A relay's fixed contact needs a support that also leads its 10 A down to the circuit board. Set the datum on the contact's axis, with z = 0 at the board's top face. The contact has a 4 mm head and a 2 mm shank and sits on the support's upper face at z = 24.6. A plastic bobbin stands below the contact with two cheeks, from z = 4.5 to 5.7 and from z = 22.3 to 23.8. Both are slotted at y = 5.3: the lower slot is 3.3 x 0.77 mm, the upper one 4.3 x 0.77 mm. The upper cheek has a round recess under the contact, 3.6 mm wide and 0.65 mm deep, for the shank's riveted end of 3 x 0.55 mm, and a 0.8 mm chamfer on its slot's edge toward the contact, which leaves room for a bend. The board, 1.6 mm thick, has a slot of 3.0 x 1.2 mm below them. The part goes in from above. The moving contact presses down with 0.6 N at each closing, and the height must hold within the relay's small contact gap, up to 85 °C ambient. At two per unit, 100,000 are needed a year.

The height of the contact matters most, so the part rests on the bobbin's upper cheek and not on the board. It is an upside-down L of 0.8 mm brass, punched and bent once in a progressive die and tinned. The arm lies on the cheek, which carries the contact force, and has a 2.1 mm hole for the shank. It ends 2.4 mm beyond the axis, so the whole contact head is supported.

The upright grips both cheeks. It is 3.4 mm wide in the lower slot and 4.4 mm in the upper, 0.1 mm over each slot's width and 0.03 mm over its thickness. Because it widens in steps, its edges become tight only over about the last 2 mm of pressing; until then only the light fit on its thickness drags.

Below the bobbin it narrows to a 2.4 mm leg, which goes through the board and leaves 0.7 mm for solder. Its 1.9 mm² carries 5.2 A/mm² at 10 A.

The model, in build123d:

```python
"""Contact tongue."""

from build123d import *

STRIP_T = 0.8
STRIP_R = 0.8
LEG_W = 2.4
LEG_L = 2.3
IRON_T = 1.5
YOKE_SEAT = 4.3
YOKE_X = 6.8
POLE_T = 1.05
BOBBIN_L = 19.5
CHEEK_Y = 13.4
LOW_CHEEK, WINDING = 0.2, (1.4, 18)
STROKE = 2.5
LEAF_T = 0.1
LEAF_R = 0.3
CONTACT_X = -7.3  # the gap is 0.4 and the overtravel 0.25, against 0.6 N
SHANK_HOLE = 2.1
UPSET_D = 3
UPSET_T = 0.55
TONGUE_W = 4.4
TONGUE_WAIST = 3.4
TONGUE_Y = 5.3
TONGUE_TIP = 2.4
TONGUE_TAPER = 1.2
POLE_Z = YOKE_SEAT + BOBBIN_L + POLE_T  # the armature's underside, pulled in
PIVOT_X = YOKE_X + IRON_T - LEAF_R
LIFTED = Pos(PIVOT_X, 0, POLE_Z) * Rot(0, STROKE, 0) * Pos(-PIVOT_X, 0, 0)  # the armature's underside at rest
MOVING_AT = LIFTED * Pos(CONTACT_X, 0, IRON_T) * Rot(180, 0, 0)
TONGUE_TOP = YOKE_SEAT + BOBBIN_L + STRIP_T  # it lies on the bobbin's upper cheek
BACKSTOP_TOP = (MOVING_AT * Pos(-UPSET_D / 2, 0, -LEAF_T - UPSET_T)).position.Z + STRIP_T
BACKSTOP_FOOT = YOKE_SEAT - TONGUE_TAPER - 0.3


def strip(points, thickness, radius):
    """The edge of a bent strip, from the corners of its middle line."""
    with BuildSketch(mode=Mode.PRIVATE) as edge:
        with BuildLine():
            FilletPolyline(*points, radius=radius + thickness / 2)
        trace(line_width=thickness)
    return edge.sketch


def outline(corners):
    """A face from corners (x, y) or (x, y, radius)."""
    with BuildSketch(mode=Mode.PRIVATE) as face:
        Polygon(*[c[:2] for c in corners], align=None)
        for x, y, radius in (c for c in corners if len(c) == 3):
            fillet(face.vertices().sort_by_distance((x, y))[0], radius)
    return Face(face.face().outer_wire()) if face.face().normal_at().Z > 0 else -face.face()


def mirrored(half):
    """Corners on the +x side, and their mirror images."""
    return half + [(-x, *rest) for x, *rest in half[::-1]]


def bridge_line(foot, top):
    return [(TONGUE_Y, foot), (TONGUE_Y, top - STRIP_T / 2), (-TONGUE_TIP, top - STRIP_T / 2)]


def bridge_edge(foot):
    """One edge of the tongue or backstop, which widens below each cheek and is pressed edgewise into both."""
    upper = BACKSTOP_FOOT + WINDING[1] - LOW_CHEEK
    taper = [(LEG_W / 2, BACKSTOP_FOOT), (TONGUE_WAIST / 2, BACKSTOP_FOOT + TONGUE_TAPER), (TONGUE_WAIST / 2, upper), (TONGUE_W / 2, upper + TONGUE_TAPER)]
    return [(LEG_W / 2, foot, 0.4), *taper] if foot < BACKSTOP_FOOT else taper


def make_backstop(foot=BACKSTOP_FOOT, top=BACKSTOP_TOP):  # the bent strip, without its hole; the default sizes give the backstop, a like part that stops the moving contact's rise
    with BuildPart() as stop:
        with BuildSketch(Plane.YZ):
            add(strip(bridge_line(foot, top), STRIP_T, STRIP_R))
        extrude(amount=TONGUE_W / 2, both=True)
        fillet(stop.edges().filter_by(Axis.Z).group_by(Axis.Y)[0], 1)
        with BuildSketch(Plane.XZ):
            add(outline(mirrored([*bridge_edge(foot), (TONGUE_W / 2, top)])))
        extrude(amount=CHEEK_Y, both=True, mode=Mode.INTERSECT)
    return stop.part


with BuildPart() as tongue:
    add(make_backstop(-LEG_L, TONGUE_TOP))
    Hole(SHANK_HOLE / 2)

result = tongue.part
```
